Warm air leaves a switch room through a filter behind a wall louvre. This part carries the filter and joins it to the frame, weathertight all round. Seen from the room: x = 0 midway between the uprights, y = 0 at the top rail's underside, z = 0 at the frame's back, z toward the room.

- Uprights 50 wide begin at x = -265 and 265. The rail above is 50 deep. A cross-tube reaches from y = -390 to -430. All have corner radii of 6.
- A bulkhead sheet is fitted later at x = 272.
- Louvre blades reach z = 7.
- Filter: snap-in, cutout 292 square, centre (-94, -200). Its body goes 22 behind the sheet's face, and its clips grip a 2 mm edge.
- Outdoor air and driven rain on the louvre side; welded and painted with the shell.
- Yearly need: 40.

Depth comes from the filter: with its face at z = 32, its body ends at 10, 3 mm clear of the blades. So this is a shallow box, 542 x 389 x 32 mm, folded from 2 mm mild steel to suit the clips, with lapped corners welded tight.

A continuous weld needs metal to land on. The left flange overlaps its upright by 10 mm, on the flat. The other three edges meet round corners. On the right the box may overlap by only 2 mm, to stay 5 mm off the bulkhead. A tongue of 1.5 mm there fills the gap that the 6 mm radius leaves.

At the top the flange lies under the rail, and at the bottom on the cross-tube; a tongue of 10 mm carries each past the radius to the flat. Rail and tube are 390 mm apart, and the box is 1 mm less high, so that it enters the welded frame; the weld closes the 0.5 mm left at each. The tongues are cut in the same blank, so they cost no extra piece.

The bottom edge lies on the tube to let water out. Set 10 mm down the tube's back instead, it would need no tongue, but its flange's upper face would lie 8 mm below the tube's top, and up to 0.13 litres of driven rain (8 x 30 x 538 mm) would stand in the box on paint and weld. Here that face lies 2.5 mm above the tube's top, and the water runs out over the tube. The cutout's centre, at y = -200, is 5 mm below the box's middle.

CAD program (build123d, mm):

```python
"""High vent box. Three tongues carry its rim on over the round corners of top rail, cross-tube and mullion, so that it is welded tight all round.

The origin is on the room's side of the sheet that carries the filter, midway across it and level with the filter's middle: x = -4, y = -200, z = 32 in the brief. The axes point the same ways.
"""

import math
from build123d import *

SHEET = 2
ROOT_GAP = 0.2  # of a welded corner seam
TUBE, TUBE_T = 50, 3
EAVES = 2060
WALL_TOP = EAVES - TUBE
DOOR_MULLION_X, BULK_MULLION_X = 545, 1125
MID_BAY_W = BULK_MULLION_X - DOOR_MULLION_X - TUBE
VENT_D = 32
VENT_X = -90
VENT_CUT = (292.4, 292.4)
HIGH_LOUVRE_FOOT = 1620
HIGH_VENT_SHIFT = 4
HIGH_VENT_UP, HIGH_VENT_PLAY = 5, 1  # the box's middle over the filter's; its play between rail and cross-tube
VENT_W, RAIL_TONGUE, MULLION_TONGUE = MID_BAY_W + 4 * TUBE_T, 10, 1.5  # RAIL_TONGUE: under the rail, and on the cross-tube
CUT = Mode.SUBTRACT
MIDDLE = [(0, 0)]


def pair(x, y):
    return [(-x, y), (x, y)]


def block(w, h, z0, z1, at=MIDDLE, mode=Mode.ADD, r=0):
    """Rectangular pads or pockets from z0 up to z1."""
    with BuildSketch(Plane.XY.offset(z0)) as outline:
        with Locations(*at):
            RectangleRounded(w, h, r) if r else Rectangle(w, h)
    extrude(outline.sketch, z1 - z0, dir=(0, 0, 1), mode=mode)


def fold(line, t, plane, length, inside=None):
    """A sheet t thick, folded along its middle line and centred on the plane; the inside radius is t unless given."""
    points, r = [Vector(p) for p in line], inside or t
    ways = [(b - a).normalized() for a, b in zip(points, points[1:])]
    left, right, bends = [], [], {}
    for p, before, after in zip(points, ways[:1] + ways, ways + ways[-1:]):
        mitre = Vector(0, 0, 1).cross(before + after) * (t / 2 / (1 + before.dot(after)))
        left.append(p + mitre)
        right.append(p - mitre)
        if abs(turn := before.cross(after).Z) > 1e-6:
            bends.setdefault(r if turn > 0 else r + t, []).append(p + mitre)
            bends.setdefault(r + t if turn > 0 else r, []).append(p - mitre)
    with BuildSketch(plane.offset(-length / 2)) as profile:
        Polygon(*right, *left[::-1], align=None)
        for radius, spots in bends.items():
            fillet([v for v in profile.vertices() if any((Vector(v) - s).length < 1e-4 for s in spots)], radius)
    extrude(profile.sketch, length, dir=plane.z_dir)


def mitre(t):
    """How far the bend of a closed corner reaches on past the flat, at each of its angles."""
    return [(angle, (t - ROOT_GAP) * math.sin(math.radians(angle))) for angle in (0, 20, 45, 70, 90)]


def tub(w, h, base, rim, t):
    """A pan of the weather skin. Its bends are mitred and its flanges lap, so that each corner shuts on a seam, which is welded tight from end to end and dressed."""
    r, floor = 2 * t, Pos(0, 0, base) * Rot(180 * (rim < base), 0, 0)
    block(w - 2 * r, h - 2 * r, *sorted((base, base + math.copysign(t, rim - base))))
    for turn, half, out, lap in ((0, w / 2 - r, h / 2 - r, r), (90, h / 2 - r, w / 2 - r, t - ROOT_GAP)):
        with BuildPart(mode=Mode.PRIVATE) as flange:
            fold([(-t, t / 2 - r), (r - t / 2, t / 2 - r), (r - t / 2, abs(rim - base) - r)], t, Plane.YZ, 2 * (half + lap))
            block(2 * r, 2 * r, -r, 0, pair(half + r, -r), CUT)
            for s in (-1, 1):
                for angle, reach in mitre(t):
                    with BuildSketch(Plane.XY.rotated((angle - 90, 0, 0))):
                        with Locations((s * (half + reach + r), r)):
                            Rectangle(2 * r, 3 * t)
                loft(ruled=True, mode=CUT)
        with Locations(*[floor * Rot(0, 0, turn + side) * Pos(0, out, r) for side in (0, 180)]):
            add(flange.part)


def vent_box(high, cut_y=0):  # behind a louvre
    with BuildPart() as p:
        tub(VENT_W, high, 0, -VENT_D, SHEET)
        block(*VENT_CUT, -SHEET, 0, [(VENT_X, cut_y)], CUT)
    return p.part


high = WALL_TOP - HIGH_LOUVRE_FOOT - HIGH_VENT_PLAY
box = vent_box(high, -HIGH_VENT_UP)
with BuildPart() as p:
    with Locations((0, HIGH_VENT_UP, 0)):
        add(box)
    # the lower tongue leads rain out over the cross-tube
    block(MID_BAY_W - 2 * SHEET, SHEET, -VENT_D - RAIL_TONGUE, -VENT_D, [(HIGH_VENT_SHIFT, HIGH_VENT_UP + s * (high - SHEET) / 2) for s in (-1, 1)])
    block(SHEET, high - 4 * SHEET, -VENT_D - MULLION_TONGUE, -VENT_D, [((VENT_W - SHEET) / 2, HIGH_VENT_UP)])

result = p.part
```
